Needed: 40,000 feet a year for a tin walking robot of up to 110 g, two to each robot, the same piece left and right. Take the table under the leg's middle as datum, y fore and aft. The leg, 7 wide and 24 deep, stands on the foot at height 7 and sends down four tabs, 2.5 × 0.25, at x ±3.4, y ±5. A flat rod 0.6 thick passes through the middle and sways 1.8 mm each way at that height; its 8.8 mm wide lower end must go through when the foot is put on from below. A separate sole 0.25 thick closes the underside, and its lips climb the outside of the long sides with 4.5 mm tabs at y ±7, their middle at height 2.025. The other foot's middle is 31 mm away. It is seen from all sides, and painted.

The foot shows on every side, so I want no corner seams. It is drawn from 0.25 mm DC01 as an open-bottomed box, 19 × 39 mm and 6.75 deep, then tinned and painted. Plan corners of 4 mm and a top edge of 2 mm let the metal flow; a draw and a restrike reach the shape. At 19 mm wide, two feet on 31 mm centres keep 12 mm between their walls.

The walls stop 0.25 mm above the table, which is the sole's thickness.

The rod slot is 14.5 × 1.4 mm. The wide end with its full sway would need 8.8 + 2 × 1.8 = 12.4 mm. Four slots of 2.8 × 0.6 take the leg's tabs, and four of 4.8 × 0.6 in the long sides take the sole's.

The part in CadQuery (millimetres):

```python
"""Foot."""

import cadquery as cq

TIN = 0.25
TAB_W = 2.5
SLOT_W, SLOT_PLAY = 0.6, 0.3
TUCK_SHIFT = 0.15  # a tucked tab bears on the near edge of its slot
FOOT_W, FOOT_L, FOOT_H, FOOT_CORNER, FOOT_EDGE = 19, 39, 7, 4, 2
SOLE_LIP_H = 1.3
SOLE_TAB_Y = 7
SOLE_TAB_W = 4.5
SOLE_TUCK = 0.6
LEG_W = 7
ANKLE_TAB_Y = 5
ROD_WAY = (1.4, 14.5)
SIDES = (-1, 1)

ANKLE_TABS = [(side * (LEG_W - TIN) / 2, end * ANKLE_TAB_Y) for side in SIDES for end in SIDES]
SOLE_SLOT_Z = SOLE_LIP_H + SOLE_TUCK + TIN / 2 + TUCK_SHIFT


def foot_form(inset=0, rim=TIN):
    return (
        cq.Workplane("XY", origin=(0, 0, rim))
        .box(FOOT_W - 2 * inset, FOOT_L - 2 * inset, FOOT_H - inset - rim, centered=(True, True, False))
        .edges("|Z")
        .fillet(FOOT_CORNER - inset)
        .faces(">Z")
        .edges()
        .fillet(FOOT_EDGE - inset)
    )


outside, inside = foot_form(), foot_form(TIN, 0)
top = cq.Workplane("XY", origin=(0, 0, FOOT_H))
ankle_slots = top.pushPoints(ANKLE_TABS).rect(SLOT_W, TAB_W + SLOT_PLAY).extrude(2 * TIN, both=True)
rod_slot = top.rect(*ROD_WAY).extrude(2 * TIN, both=True)
sole_slots = (
    cq.Workplane("YZ")
    .pushPoints([(end * SOLE_TAB_Y, SOLE_SLOT_Z) for end in SIDES])
    .rect(SOLE_TAB_W + SLOT_PLAY, SLOT_W)
    .extrude(FOOT_W, both=True)
)

result = outside.cut(inside).cut(ankle_slots).cut(rod_slot).cut(sole_slots)
```
